The rotor core of this eight-pole motor is a stack 43 mm long, pressed onto a shaft seat of 34.035 mm. A straight key, 5 mm wide with its top 19 mm from the axis, drives it.

Sixteen magnets are glued on in two rows of eight, front and rear. Their backs have a radius of 34.54 mm and each spans 42.4°, at 45° pitch. The rear row must be turned 7.5° from the front row to cancel cogging, and the core itself has to place the magnets. Their edges are 1.4 mm high. A pole carries about 0.75 mWb, nearly steady. Peak torque is 23.3 N m at up to 4,000 rpm.

I want a single lamination for the whole stack. We build 20,000 motors a year; you choose the sheet, and so the number in a stack.

Since the flux hardly changes, losses in the core are small and 0.5 mm M400-50A is thin enough. 84 sheets fill the 43 mm with their bonding varnish, which makes 1.68 million a year: clearly a progressive die.

The outside is 69 mm. Eight ribs, 1.4 mm wide and 0.8 mm high, stand in the gaps between magnets and place them. They stay below the magnets' 1.4 mm edges.

The offset comes from the keyway, which lies 3.75° off a pole. Half the stack goes on as stamped and half turned over, so the rows end up 7.5° apart on one straight key.

The die stamps the bore to 34 mm, which gives 0.035 mm of interference on the shaft's 34.035 mm seat. The keyway's roof at 19.3 mm clears the key by 0.3 mm. Behind it 15.2 mm of steel remains, and half a pole's flux through 15.2 x 42 mm is only 0.6 T, so the keyway doesn't choke it.

The part in build123d (millimetres):

```python
"""Rotor lamination. The keyway lies half the skew off a pole, so the half stack that is turned over is offset by the whole skew."""

from build123d import *

KEY_W = 5
CORE_BORE = 34
CORE_KEY_PLAY = 0.1
CORE_KEYWAY_R = (14, 19.3)
CORE_SHEET = 0.5
POLES, SKEW, CORE_D, POLE_RIB_W, POLE_RIB_H = 8, 7.5, 69, 1.4, 0.8

with BuildPart() as lamination:
    with BuildSketch():
        Circle(CORE_D / 2)
        with PolarLocations(CORE_D / 2, POLES, SKEW / 2 + 180 / POLES):
            RectangleRounded(2 * POLE_RIB_H, POLE_RIB_W, 0.3)
        Circle(CORE_BORE / 2, mode=Mode.SUBTRACT)
        with Locations((CORE_KEYWAY_R[1], 0)):
            RectangleRounded(KEY_W, KEY_W + CORE_KEY_PLAY, 0.3, align=(Align.MAX, Align.CENTER), mode=Mode.SUBTRACT)
    extrude(amount=CORE_SHEET)

result = lamination.part
```
